- Guides the three jaws of a gripper. Datum: the seat on the cover below, z = 0.
- Jaws at 60°, 180° and 300° slide 6 mm radially. Foot 14 mm wide, 7.5 mm high, sole at z = 5; above it a 7 mm neck up to z = 17.5. Outer face at radius 37 to 43.
- Each jaw brings 24 N m about any axis, static, and up to 20 N m repeatedly. Side play wanted: 0.02 mm.
- An 8 mm thick crank arm reaches each jaw from below, out to radius 27.5. A 16 mm rod rises on the axis to z = 5.3.
- The cover, hard anodised like this part, has a centring bore cut to 30 mm. Six M4 screws reach z = 9.5 on a 59 mm circle, 22° each side of each jaw. A 3 mm pin at 14° on that circle reaches z = 6.
- A snap-on cap, 67.5 mm inside, hooks under a ledge at z = 1.7. Its three 9.6 mm pegs, at radius 23 and 0°, 120°, 240°, reach down to z = 15.
- Yearly need: 3,000.

Jaws prying on thin rails call for a strong alloy with a hard face: 7075-T6, turned from bar, milled and hard anodised. The T-slots are cut 14.07 mm wide and 7.57 mm high. The coat takes 0.05 mm and leaves the 0.02 mm of play.

The rails are 4.6 mm thick. The jaw pries hardest at the mouth, so holes drilled 13 mm in from the rim round the corners: 3 mm under the rails, 2 mm at the floor. The rail holes cut the bearing width there to 1.8 mm. Life at 20 N m is to be tested.

Crank openings, 8.8 mm wide, end at radius 28.5. That clears the arm and leaves a bridge of 4.3 to 4.9 mm at the rim, which ties the three sectors together. The M4 threads on each side of a slot hold its walls down.

A 29.85 mm pilot centres the part; the pin only clocks it. The pilot's coat brings it to 29.9 mm, and the cover's coat closes the bore to 29.95 mm, which leaves 0.05 mm of play. Turned to 29.9 mm, the pilot would have none. A rebate 0.6 mm deep forms the cap's ledge.

The part in build123d (millimetres):

```python
"""Guide carrier."""

import math
from build123d import *

jaw_angles = (60, 180, 300)
sector_angles = tuple(a - 60 for a in jaw_angles)
overall_h = 107.5
edge = 0.3
lead_in = 0.5
drill_point, jig_drill_point = 140, 118
pitch = {4: 0.7, 5: 0.8, 6: 1, 8: 1.25}  # ISO metric coarse
housing_d = 70
register_d = 67
screw_pcd = 59
screw_d = 4
screw_aside = 22
screw_angles = tuple(a + side * screw_aside for a in jaw_angles for side in (-1, 1))  # one holds down each wall of each T-slot
screw_thread_l, screw_depth = 11, 13.5
locator_aside = 14
locator_angle = sector_angles[0] + locator_aside  # between two jaws, clear of the body screws
locator_hole_d, locator_hole_l = 3.1, 7  # the spigots centre; the pin only clocks
jaw_w = 14
jaw_h = 36.5
jaw_z = overall_h - jaw_h
foot_h = 7.5
groove_h = 5
neck_w = 7
groove_r = 0.3
lever_t = 8
spigot_play = 0.15  # hard anodising takes up 0.05 on the pilot and 0.05 in the cover's bore, and leaves 0.05
carrier_z = 66
cover_flange_d = register_d - 0.2
pilot_d, pilot_h = 30, 2.5  # centres the carrier
guide_play = 0.07  # hard anodising takes up 0.05; the jaws are sorted to the 0.02 that is left
carrier_d = cover_flange_d
rail_gap = 0.4
carrier_h = jaw_z + foot_h + groove_h - rail_gap - carrier_z
guide_z = jaw_z - guide_play / 2 - carrier_z
guide_w, guide_h, guide_neck_w = jaw_w + guide_play, foot_h + guide_play, neck_w + 2 * groove_r
rail_relief_d, floor_relief_d, relief_l = 3, 2, 13  # round reliefs in the slots' corners at the mouth, where the jaw pries on them
rail_relief_in, rail_relief_drop = 0.3, 1  # set in from the corner, so that the rail stays thick
lever_way_w, lever_way_end, lever_way_r = lever_t + 0.8, 28.5, 2.2
rod_way_d, rod_way_top = 17, guide_z + 1
well_d, well_depth, well_r = 10, 4, 23
catch_z, catch_depth = 1.7, 0.6  # rebate for the cap's hooks
FROM_BELOW = (Align.CENTER, Align.MIN)


def polar(r, angle, z=0):
    return (r * math.cos(math.radians(angle)), r * math.sin(math.radians(angle)), z)


def turned(*points):
    """A solid of revolution about z, from (radius, z) corners."""
    with BuildPart() as solid:
        with BuildSketch(Plane.XZ) as half:
            Polygon(*points, align=None)
        revolve(half.sketch, Axis.Z)
    return solid.part


def point_l(d, point=drill_point):
    return d / 2 / math.tan(math.radians(point / 2))


def drilled_hole(d, depth):
    return turned((0, 0), (d / 2 + edge, 0), (d / 2, edge), (d / 2, depth), (0, depth + point_l(d)))


def blind_hole(d, length, drill_d, depth):
    """The room of a tapped or reamed hole along +z, with its pilot and the drill's point."""
    return turned((0, 0), (d / 2, 0), (d / 2, length), (drill_d / 2, length), (drill_d / 2, depth), (0, depth + point_l(drill_d)))


def tapped_hole(d, length, depth):
    return blind_hole(d, length, d - pitch[d], depth)


def corner_reliefs():
    """Mouth and diameter of the holes that run in along the four corners of each T-slot."""
    corners = ((guide_w / 2 - rail_relief_in, guide_z + guide_h - rail_relief_drop, rail_relief_d), (guide_w / 2, guide_z, floor_relief_d))
    return [(Plane(Vector(carrier_d / 2, side * y, z).rotate(Axis.Z, a), x_dir=(0, 0, 1), z_dir=polar(-1, a)), d)
            for y, z, d in corners for a in jaw_angles for side in (-1, 1)]


r, pilot, way = carrier_d / 2, (pilot_d - spigot_play) / 2, rod_way_d / 2
with BuildPart() as carrier:
    add(turned((way, -pilot_h), (pilot - lead_in, -pilot_h), (pilot, lead_in - pilot_h), (pilot, 0),
               (r - catch_depth, 0), (r - catch_depth, catch_z), (r, catch_z),
               (r, carrier_h - lead_in), (r - lead_in, carrier_h), (0, carrier_h), (0, rod_way_top), (way, rod_way_top)))
    # Corner reliefs
    for mouth, d in corner_reliefs():
        with Locations(mouth):
            add(turned((0, 0), (d / 2, 0), (d / 2, relief_l), (0, relief_l + point_l(d, jig_drill_point))), mode=Mode.SUBTRACT)
    # T-slots for the jaws
    with BuildSketch(*[Plane.YZ.rotated((0, 0, a)) for a in jaw_angles]):
        with Locations((0, guide_z)):
            Rectangle(guide_w, guide_h, align=FROM_BELOW)
            Rectangle(guide_neck_w, carrier_h, align=FROM_BELOW)
    extrude(amount=housing_d / 2, mode=Mode.SUBTRACT)
    # Ways through which the levers reach the jaws
    with BuildSketch(Plane.XY.offset(-pilot_h)):
        with PolarLocations(lever_way_end / 2, len(jaw_angles), jaw_angles[0]):
            RectangleRounded(lever_way_end, lever_way_w, lever_way_r)
    extrude(amount=pilot_h + guide_z, mode=Mode.SUBTRACT)
    # Wells for the cap's pegs, threads for the body screws, a hole for the locating pin
    with Locations(*[polar(well_r, a, carrier_h) for a in sector_angles]):
        Hole(well_d / 2, well_depth)
    with Locations(*[polar(screw_pcd / 2, a) for a in screw_angles]):
        add(tapped_hole(screw_d, screw_thread_l, screw_depth), mode=Mode.SUBTRACT)
    with Locations(polar(screw_pcd / 2, locator_angle)):
        add(drilled_hole(locator_hole_d, locator_hole_l), mode=Mode.SUBTRACT)

result = carrier.part
```
